A spacer is wanted between the output of a robot's forearm-roll reducer and the forearm casting. Yearly need: 100.

Measure z from the reducer's output face. The output is 75 mm across, with a 50 mm spigot 3 mm high and eight M4 threads on a 62 mm circle, the first at 22.5°. A cable sleeve's flange, 37.08 mm across and 3 mm thick, sits right behind the spigot and must be held there. The forearm's rear face is at z = 26, with a 40 mm pilot bore; long M4 screws come through it into the reducer. A 4 mm dowel at 90° on the same circle sets the forearm's angle.

A stop dog of 8 mm diameter must stand out radially to radius 59, at z = 7 and -25°. Two 6 mm cable bundles and a connector 13.5 mm over its corners pass through, and the cables turn sideways just beyond. Bending 55 N m, torque up to 50 N m, stop force about 930 N. Indoors.

Everything but the holes is round and shares one axis, so the collar is turned on both sides from 6061 bar, then drilled and reamed.

It is 96 mm across. That gives the dog a 10 mm deep seat and still leaves about 3.5 mm between the drill's end and the nearest screw hole, and the dog then stands out only 11 mm. At the rear a 50 mm seat, 3.2 mm deep, takes the spigot. Behind it a 37 mm pocket, 3 mm deep, grips the sleeve's flange, so the reducer traps it.

Eight plain 4.5 mm holes let one set of screws clamp forearm, collar and reducer together. Bending puts 2 × 55 / (8 × 0.031) = 444 N on the worst screw. The front pilot is 40 mm, 4 mm long. The 18 mm bore passes the connector, and flares to 26 mm at the front so that the turning cables don't meet a sharp edge.

The model, in FreeCAD:

```python
"""Roll collar. The reducer's output face is at z = 16 here, and the forearm's rear face at z = 42."""

import math

import FreeCAD as App
import Part
from FreeCAD import Vector

CLEARANCE = {2.5: 2.9, 3: 3.4, 4: 4.5, 5: 5.5, 6: 6.6, 8: 9}
LEAD_IN = 0.5
TIGHT, SLIP = 0.02, 0.04    # under size in a dowel hole or a pressed outer ring's seat; off a pilot
SMALL_DOWEL = (4, 12, 7)


def holes(places, d, depth, pitch=0):
    """Tools for a pattern of like holes. Each place has its Z out of the face.

    A hole with a pitch is blind, and has its core drilled three pitches deeper.
    """
    if pitch:
        drilled = depth + 3 * pitch
        tool = Part.makeCylinder(d / 2, depth + 1, Vector(0, 0, -depth))
        core = Part.makeCylinder(d / 2 - 0.1, drilled, Vector(0, 0, -drilled))
        tool = tool.fuse(core).removeSplitter()
    else:
        tool = Part.makeCylinder(d / 2, depth + 1.01, Vector(0, 0, -depth - 0.01))
    return [tool.transformed(place.toMatrix()) for place in places]


def dowel_seat(places, pin):
    return holes(places, pin[0] - TIGHT, pin[2], pitch=0.5)


def clear(places, d, depth):
    return holes(places, CLEARANCE[d], depth)


def polar(r, angle):
    return r * math.cos(math.radians(angle)), r * math.sin(math.radians(angle))


def spots(points, z):
    return [App.Placement(Vector(x, y, z), App.Rotation()) for x, y in points]


def ring(d, count, first=0):
    return [polar(d / 2, first + 360 * k / count) for k in range(count)]


def facing(point, way):
    return App.Placement(point, App.Rotation(Vector(0, 0, 1), way))


def radial(r, angle, z):
    return facing(Vector(*polar(r, angle), z), Vector(*polar(1, angle), 0))


class WaveGear:
    """A sealed strain-wave unit with its crossed-roller bearing. The flange's seat is at z = 0 and the output points to +z."""

    def __init__(self, output, spigot, taps, shaft):
        self.output = output    # diameter, z of its face
        self.spigot = spigot    # diameter, length
        self.taps = taps        # circle, count, screw
        self.shaft = shaft      # diameter, bore, length behind the seat, length of the pulley's seat

    @property
    def tap_ring(self):
        return ring(*self.taps[:2], 180 / self.taps[1])


GEAR_20 = WaveGear((75, 35), (50, 3), (62, 8, 4), (30, 21, 26, 13))
SPIGOT_ROOM = 0.2
SLEEVE_FLANGE = 3


def sleeve_seat(gear):
    """Diameter and depth of the seat that centres a cable sleeve, and the depth of the spigot's, which traps it."""
    depth = gear.spigot[1] + SPIGOT_ROOM
    return gear.shaft[1] + 16, depth + SLEEVE_FLANGE, depth


ROLL_SEAT = -19
COLLAR_D = 96
FOREARM_REAR = 42
COLLAR_PILOT = 40
COLLAR_BORE = 18
ROLL_DOG_ANGLE = -25
ROLL_DOG_Z = 23
ROLL_DOG_D = 8
ROLL_DOG_IN = 10
COLLAR_Z = ROLL_SEAT + GEAR_20.output[1]
COLLAR_DOWEL = ring(GEAR_20.taps[0], 1, 90)
COLLAR_HOLES = {
    "bolts": clear(spots(GEAR_20.tap_ring, FOREARM_REAR), 4, FOREARM_REAR - COLLAR_Z),
    "dowel": dowel_seat(spots(COLLAR_DOWEL, FOREARM_REAR), SMALL_DOWEL),
    "dog": holes([radial(COLLAR_D / 2, ROLL_DOG_ANGLE, ROLL_DOG_Z)], ROLL_DOG_D, ROLL_DOG_IN, pitch=0.4),
}


def turned(corners):
    """A solid of revolution about Z from corners (radius, z)."""
    points = [Vector(r, 0, z) for r, z in corners]
    face = Part.Face(Part.makePolygon(points + points[:1]))
    solid = face.revolve(Vector(0, 0, 0), Vector(0, 0, 1), 360)
    if solid.Volume < 0:
        solid.reverse()
    return solid


def broken(corners, size=LEAD_IN):
    """A turned profile with the corners that are marked True chamfered."""
    out = []
    for before, here, after in zip(corners[-1:] + corners[:-1], corners, corners[1:] + corners[:1]):
        if len(here) > 2:
            for p in (before, after):
                t = size / math.dist(p[:2], here[:2])
                out.append((here[0] + (p[0] - here[0]) * t, here[1] + (p[1] - here[1]) * t))
        else:
            out.append(here)
    return out


COLLAR_SEAT = sleeve_seat(GEAR_20)
COLLAR_PROFILE = broken([
    (GEAR_20.spigot[0] / 2, COLLAR_Z, True),
    (COLLAR_D / 2, COLLAR_Z, True),
    (COLLAR_D / 2, FOREARM_REAR, True),
    (COLLAR_PILOT / 2 - SLIP / 2, FOREARM_REAR),
    (COLLAR_PILOT / 2 - SLIP / 2, FOREARM_REAR + 4, True),
    (COLLAR_BORE / 2 + 4, FOREARM_REAR + 4),
    (COLLAR_BORE / 2, FOREARM_REAR),
    (COLLAR_BORE / 2, COLLAR_Z + COLLAR_SEAT[1]),
    (COLLAR_SEAT[0] / 2, COLLAR_Z + COLLAR_SEAT[1]),
    (COLLAR_SEAT[0] / 2, COLLAR_Z + COLLAR_SEAT[2]),
    (GEAR_20.spigot[0] / 2, COLLAR_Z + COLLAR_SEAT[2]),
])

p = turned(COLLAR_PROFILE)
for tools in COLLAR_HOLES.values():
    p = p.cut(tools)

result = p
Part.show(result)
```
